Shaft of a robot's servo motor. Datum: the mounting face; plus is toward the driven side, minus toward the rear.

- Driven end: 32 k6, 80 mm long, plain, M12 thread 28 mm deep.
- Ball bearing, bore 40: -13 to -31; inner ring's rim 52.6 mm.
- Rotor core and end plates, bore 45: -35 to -93, on a 14 x 9 x 56 key. Torque 54 N m.
- Brake hub, bore 35: -100 to -121, on a 10 x 8 x 18 key, with a shim of nominally 1 mm in front. Torque 22 N m.
- Spacer, bore 30.06: -121 to -148.
- Ball bearing, bore 30: -148 to -164.
- Spacer, bore 17.06: -164 to -168.
- Resolver, bore 17, to -186, driven by a 4 mm nose that must line up with the rotor's key; then a tab washer and an M17 x 1 nut, to -192.
- A fitter turns the shaft from the rear with a socket through an M25 opening.
- Load: 870 N radial at +40, 350 N axial.
- Volume: 6,000 a year.

Stress is low. At the 32 mm step the load bends with 870 x 0.04 = 35 N m, or 11 MPa, and torque adds 8 MPa of shear. Plain C45 is enough, turned from bar and ground on its seats between centres at both ends.

Diameters fall from a 50 mm collar toward the rear, so rotor, brake hub, bearing and resolver all go on from that side. The collar stays below the front bearing's 52.6 mm rim and clears its seal. The core's seat is knurled and 0.05 mm oversize, to grip the sheets besides the key.

The step at -99 is the one shoulder against which the nut clamps brake, bearing and resolver. Both keyways and the 4 mm slot lie in one line, so the resolver's angle follows the magnets.

Behind the thread, the end is milled to a 13 mm hexagon, 5 mm long, for the fitter's socket.

The part in CadQuery (millimetres):

```python
"""Shaft."""

import math
import cadquery as cq

LEAD_IN = 0.5
FRONT_BEARING = (40, 80, 18, 52.6, 69.8, 11.9)  # ISO 15, 6208
REAR_BEARING = (30, 62, 16, 40.4, 54, 9.5)  # ISO 15, 6206
FRONT_BEARING_Z = -31  # its inner face
REAR_BEARING_Z = -164  # its outer face
SHAFT_D, SHAFT_L = 32, 80  # k6
END_TAP = (12, 28, 37)  # M12: size, thread, drilled depth
END_MOUTH, CENTRE_ANGLE = 14.5, 60  # both ends have a seat for a DIN 806 centre
BEARING_PRESS = 0.015  # m5
COLLAR_D = 50
CORE_SEAT_D, CORE_PRESS = 45, 0.05  # knurled
BRAKE_SEAT_D, SLIP = 35, 0.02
STUB_D = 17
STUB_END = -192.5
STUB_RELIEF_D = 15.4
STUB_RELIEF_L = 2
STUB_SLOT_W, STUB_SLOT_DEPTH, STUB_SLOT_Z = 4, 1.5, -176  # for the DIN 5406 tab washer and the resolver's nose
NUT_D = 28
HEX_AF, HEX_D, HEX_L = 13, 14.4, 5  # a socket turns the axis here when the drive is dead
SHAFT_END = STUB_END - HEX_L
CENTRE_PILOT, CENTRE_MOUTH, CENTRE_DEPTH = 2.5, 5.3, 5  # DIN 332 A
ROTOR_KEY = (14, 9, 56, 5.5, -64)
BRAKE_KEY = (10, 8, 18, 5, -109.5)
ROTOR_FRONT = -37
PLATE_T = 2
BRAKE_HUB_Z, BRAKE_HUB_L = -100, 21
BRAKE_SHIM = (36, 45, 1)  # DIN 988, picked between 0.5 and 1.5: it takes up the stack's length for air gap, wave spring and resolver
BRAKE_SHOULDER = BRAKE_HUB_Z + BRAKE_SHIM[2]
RESOLVER_REAR = -186
TAP_DRILL = {3: 2.5, 4: 3.3, 5: 4.2, 8: 6.8, 12: 10.2}
DRILL_POINT = 140


def tan(degrees):
    return math.tan(math.radians(degrees))


def tapped_hole(d, thread, drilled, mouth=None, angle=90):
    """The room of a blind tapped hole that runs from the origin to -z, with its countersink and the drill's point."""
    core, lip = TAP_DRILL[d] / 2, (mouth or d + 0.6) / 2
    return (
        cq.Workplane("XZ")
        .polyline([(0, 0), (lip, 0), (d / 2, (d / 2 - lip) / tan(angle / 2)), (d / 2, -thread), (core, -thread), (core, -drilled), (0, -drilled - core / tan(DRILL_POINT / 2))])
        .close()
        .revolve(360, (0, 0), (0, 1))
    )


def pad_plane(at):
    """The floor of a keyway or slot, through the point at = (x, z, y): the plane's x points toward the driven end, its normal outward along y."""
    return cq.Plane(origin=(at[0], at[2], at[1]), xDir=(0, 0, 1), normal=(0, 1, 0))


def shaft_steps():
    """Diameter, front end and rear end of each step, from the drive end."""
    ends = [(SHAFT_D, 0), (FRONT_BEARING[0] + BEARING_PRESS, FRONT_BEARING_Z), (COLLAR_D, ROTOR_FRONT + PLATE_T), (CORE_SEAT_D + CORE_PRESS, BRAKE_SHOULDER),
            (BRAKE_SEAT_D - SLIP, BRAKE_HUB_Z - BRAKE_HUB_L + 1), (REAR_BEARING[0] + BEARING_PRESS, REAR_BEARING_Z + 1), (STUB_D - SLIP, STUB_END), (HEX_D, SHAFT_END)]
    return [(d, start, end) for (d, end), start in zip(ends, [SHAFT_L] + [z for _, z in ends])]


SHAFT_CHAMFERS = (1, LEAD_IN, 0, LEAD_IN, LEAD_IN, 0.8, 0.7, LEAD_IN)
SHAFT_FILLETS = (1, 0.8, 0, 0.4, 0.5, 0.5, 0.5, 0.4)
KEYS = ((CORE_SEAT_D, ROTOR_KEY), (BRAKE_SEAT_D, BRAKE_KEY))


def shaft_outline():
    """The outline of the steps as (r, z): each but the collar has a lead-in at its outer end and a fillet at its shoulder."""
    profile = cq.Workplane("XZ").moveTo(0, SHAFT_L)
    for (d, front, rear), chamfer_size, radius in zip(shaft_steps(), SHAFT_CHAMFERS, SHAFT_FILLETS):
        r = d / 2
        if not radius:
            profile = profile.lineTo(r, front).lineTo(r, rear)
        elif rear >= FRONT_BEARING_Z:
            profile = (
                profile.lineTo(r - chamfer_size, front)
                .lineTo(r, front - chamfer_size)
                .lineTo(r, rear + radius)
                .tangentArcPoint((r + radius, rear), relative=False)
            )
        else:
            profile = (
                profile.lineTo(r + radius, front)
                .tangentArcPoint((r, front - radius), relative=False)
                .lineTo(r, rear + chamfer_size)
                .lineTo(r - chamfer_size, rear)
            )
    return profile


pilot, mouth = CENTRE_PILOT / 2, CENTRE_MOUTH / 2
shaft = (
    shaft_outline()
    .lineTo(mouth, SHAFT_END)
    .lineTo(pilot, SHAFT_END + (mouth - pilot) / tan(CENTRE_ANGLE / 2))
    .lineTo(pilot, SHAFT_END + CENTRE_DEPTH)
    .lineTo(0, SHAFT_END + CENTRE_DEPTH + pilot / tan(DRILL_POINT / 2))
    .close()
    .revolve(360, (0, 0), (0, 1))
)
shaft = shaft.cut(tapped_hole(*END_TAP, END_MOUTH, CENTRE_ANGLE).translate((0, 0, SHAFT_L)))

# the thread's relief lies under the resolver's rotor
relief = (
    cq.Workplane("XY", origin=(0, 0, RESOLVER_REAR + 0.5))
    .circle(NUT_D / 2)
    .circle(STUB_RELIEF_D / 2)
    .extrude(STUB_RELIEF_L)
)
shaft = shaft.cut(relief)

hex_flats = (
    cq.Workplane("XY", origin=(0, 0, SHAFT_END))
    .circle(STUB_D / 2)
    .polygon(6, HEX_AF / math.cos(math.radians(30)))
    .extrude(HEX_L)
)
shaft = shaft.cut(hex_flats)

for seat, (width, height, length, depth, z) in KEYS:
    shaft = shaft.cut(cq.Workplane(pad_plane((0, z, seat / 2 - depth))).slot2D(length, width).extrude(height))

stub_slot = (
    cq.Workplane(pad_plane((0, SHAFT_END, STUB_D / 2 - STUB_SLOT_DEPTH)))
    .slot2D(2 * (STUB_SLOT_Z - SHAFT_END), STUB_SLOT_W)
    .extrude(2 * STUB_SLOT_DEPTH)
)
shaft = shaft.cut(stub_slot)

result = shaft
```
